Design one half of the two-piece anchorage that holds a pool robot's 13 mm cable against a pull of 100 N, in chlorinated water. It sits under a bed of the chassis, 11.5 mm above the cable's axis: the flat undersides, 7.5 mm across, of two bosses 13.5 mm high, 17 mm to one side of the cable and 30 mm to the other. The chassis' end wall stands 4.7 mm from the bosses' axes. Their upright pilot holes widen from 2.8 mm at the bed to 3.1 mm at the top. Screwdrivers reach them only from below, where a post blocks the way between 10 and 21 mm from the cable on the wider side. Both halves should come from one tool, 40,000 pieces a year.

The two halves can be the same piece if one is turned over about the line through its screws, so I make each 11.5 mm high: the upper one then fills the space to the bed. Screws of 3.5 x 32 mm pass both, 23 mm in all, and reach 9 mm into the chassis; the last 3 mm are their point, so about 6 mm of full thread holds.

A smooth groove would rely on friction with a wet jacket. Three ribs across the groove therefore bite 0.8 mm into it, and the groove's ends are flared so that they don't cut.

The half is a bridge 47 mm long between its screws, and must stay stiff when they are tightened. Glass-filled PBT does that and takes up little water. The bridge is only 9 mm wide, and hollowed from its outer face to 1.8 mm side walls and a 2.5 mm floor, with a 2.2 mm saddle kept round the cable, so that the moulding cools evenly.

CAD program (OpenSCAD, mm):

```openscad
// Cable clamp. One of two like halves, screwed to the chassis behind its wall;
// their ribs bite into the cable's jacket. z = 0 on the cable's axis

$fn = 96;
eps = 0.01;

THIN = 2.5;
DRAFT = 1;
FINE = 0.6;
COVE = 1.2;
CABLE_D = 13;
CLAMP_L = 9;
CLAMP_H = 11.5;
BITE = 0.8;
CLAMP_HOLES = [-17, 30];  // from the cable; its screws stand on either side of the motor's post
CLAMP_MIDDLE = (CLAMP_HOLES[0] + CLAMP_HOLES[1]) / 2;
CLAMP_SPAN = CLAMP_HOLES[1] - CLAMP_HOLES[0];
POCKET_FILLET = 0.9;

bore = CABLE_D / 2;
half = CLAMP_L / 2;
teeth = [
    for (z = [-2.6, 0, 2.6])
        each [[bore, z - 1], [bore - BITE, z - 0.3], [bore - BITE, z + 0.3], [bore, z + 1]]
];

function lean(depth, angle = FINE) = depth * tan(angle);

// An oblong block, hulled from a round piece in each corner.
module oblong(length, width, radius) {
    hull()
        for (x = [-1, 1], y = [-1, 1])
            translate([x * (length / 2 - radius), y * (width / 2 - radius), 0])
                children();
}

// A drafted pin, or the hole that it leaves, with that diameter on z = 0.
module taper_pin(diameter, depth) {
    translate([0, 0, -eps])
        cylinder(h = depth + 2 * eps,
                 r1 = diameter / 2 + lean(eps),
                 r2 = diameter / 2 - lean(depth + eps));
}

module body() {
    translate([0, CLAMP_MIDDLE, 0])
        oblong(CLAMP_L, CLAMP_SPAN + 8, 3)
            cylinder(h = CLAMP_H, r1 = 3, r2 = 3 - lean(CLAMP_H));
}

// The pocket narrows towards its floor, which is filleted all round.
module pocket() {
    depth = CLAMP_H - THIN;
    r = POCKET_FILLET;
    arc_x = COVE - lean(depth - r, DRAFT) - r / cos(DRAFT);
    steps = 24;
    translate([0, CLAMP_MIDDLE, THIN])
        oblong(CLAMP_L - 3.6, CLAMP_SPAN - 7, COVE)
            rotate_extrude()
                polygon(concat(
                    [[0, 0]],
                    [for (i = [0 : steps])
                        let (a = -90 + i * (90 - DRAFT) / steps)
                        [arc_x + r * cos(a), r + r * sin(a)]],
                    [[COVE, depth], [COVE, depth + eps], [0, depth + eps]]
                ));
}

// The upper half of the sleeve around the cable.
module sleeve() {
    radius = bore + 2.2;
    rotate([90, 0, 90])
        linear_extrude(CLAMP_L - 1, center = true)
            intersection() {
                circle(radius);
                translate([-radius - 1, 0])
                    square([2 * radius + 2, radius + 1]);
            }
}

// The cable's room, flared at both ends and notched by the ribs.
module cable() {
    rotate([90, 0, 90])
        rotate_extrude()
            polygon(concat(
                [[0, -half - eps], [bore + 0.5, -half - eps],
                 [bore + 0.5, -half], [bore, 0.8 - half]],
                teeth,
                [[bore, half - 0.8], [bore + 0.5, half],
                 [bore + 0.5, half + eps], [0, half + eps]]
            ));
}

difference() {
    union() {
        difference() {
            body();
            pocket();
            for (y = CLAMP_HOLES)
                translate([0, y, CLAMP_H])
                    rotate([180, 0, 0])
                        taper_pin(4, CLAMP_H);
        }
        sleeve();
    }
    cable();
}
```
